A glass lifter's head swings by hand about an upright spindle. This part is the housing that turns on it and carries the rest of the head. Heights are from its lower end.

- Bronze bush, pressed in from below: 46.05 mm outside, 86 mm long, with a 55 mm flange under the housing.
- The 40 mm spindle ends at 90 mm.
- Above lies a stainless hub tube, 75 mm in diameter, its axis level and crossing the spindle's axis at 142 mm. The two must become one rigid piece.
- A 10 mm thick stainless clamping tab, shaped to a 60 mm round, joins the foot.
- Load: pane and frame, 3.3 kN, acting 181 mm in front of the spindle's axis, or across it at the hub's height when the machine leans.
- The bush must be greased in service through an M6 nipple.
- Outdoors; 60 yearly.

The part joins a stainless tube and tab by welding, so it is 304, turned from 60 mm hollow bar and 116 mm long. The upper end is milled to a 75 mm saddle, on which the hub beds for its weld.

The load in front of the axis bends the sleeve with 3.3 kN × 0.181 m = 0.6 kNm. On a section of 60 over 46 mm that is 43 MPa, against a yield of 205 MPa.

The bush's seat is 46 mm, 0.05 mm under the bush, and 88 mm deep, 2 mm more than the bush needs. It is left under size in turning and bored after the head is welded, because welding would pull it out of round. Above it the bore is 43 mm. The grease nipple's M6 thread enters there at 95 mm, just over the spindle's end, so grease fills the closed space and is pressed down through the bush.

The part in CadQuery (millimetres):

```python
"""Swing sleeve."""

import cadquery as cq

ARM_D = 60
NIPPLE_Z = 783
SLEEVE_BOTTOM = 688
SLEEVE_BORE = 46
HEAD_Z = 830
HUB_D = 75

SLEEVE_LENGTH = 116
BORE_DEPTH = 88
TOP_BORE = 43
EDGE = 0.5

# Points (r, z) of the turned sleeve, with the edges broken
outside = [
    (ARM_D / 2 - EDGE, 0),
    (ARM_D / 2, EDGE),
    (ARM_D / 2, SLEEVE_LENGTH - EDGE),
    (ARM_D / 2 - EDGE, SLEEVE_LENGTH),
]
inside = [
    (SLEEVE_BORE / 2 + EDGE, 0),
    (SLEEVE_BORE / 2, EDGE),
    (SLEEVE_BORE / 2, BORE_DEPTH),
    (TOP_BORE / 2 + EDGE, BORE_DEPTH),
    (TOP_BORE / 2, BORE_DEPTH + EDGE),
    (TOP_BORE / 2, SLEEVE_LENGTH - EDGE),
    (TOP_BORE / 2 + EDGE, SLEEVE_LENGTH),
]

sleeve = (
    cq.Workplane("XZ")
    .polyline(outside + inside[::-1])
    .close()
    .revolve(360, (0, 0, 0), (0, 1, 0))
)

# saddle for the hub
saddle = (
    cq.Workplane("XZ", origin=(0, 0, HEAD_Z - SLEEVE_BOTTOM))
    .circle(HUB_D / 2)
    .extrude(ARM_D, both=True)
)

# hole for the nipple, through the -x wall only
nipple_hole = (
    cq.Workplane("YZ", origin=(0, 0, NIPPLE_Z - SLEEVE_BOTTOM))
    .circle(6 / 2)
    .extrude(-ARM_D)
)

result = sleeve.cut(saddle).cut(nipple_hole)
```
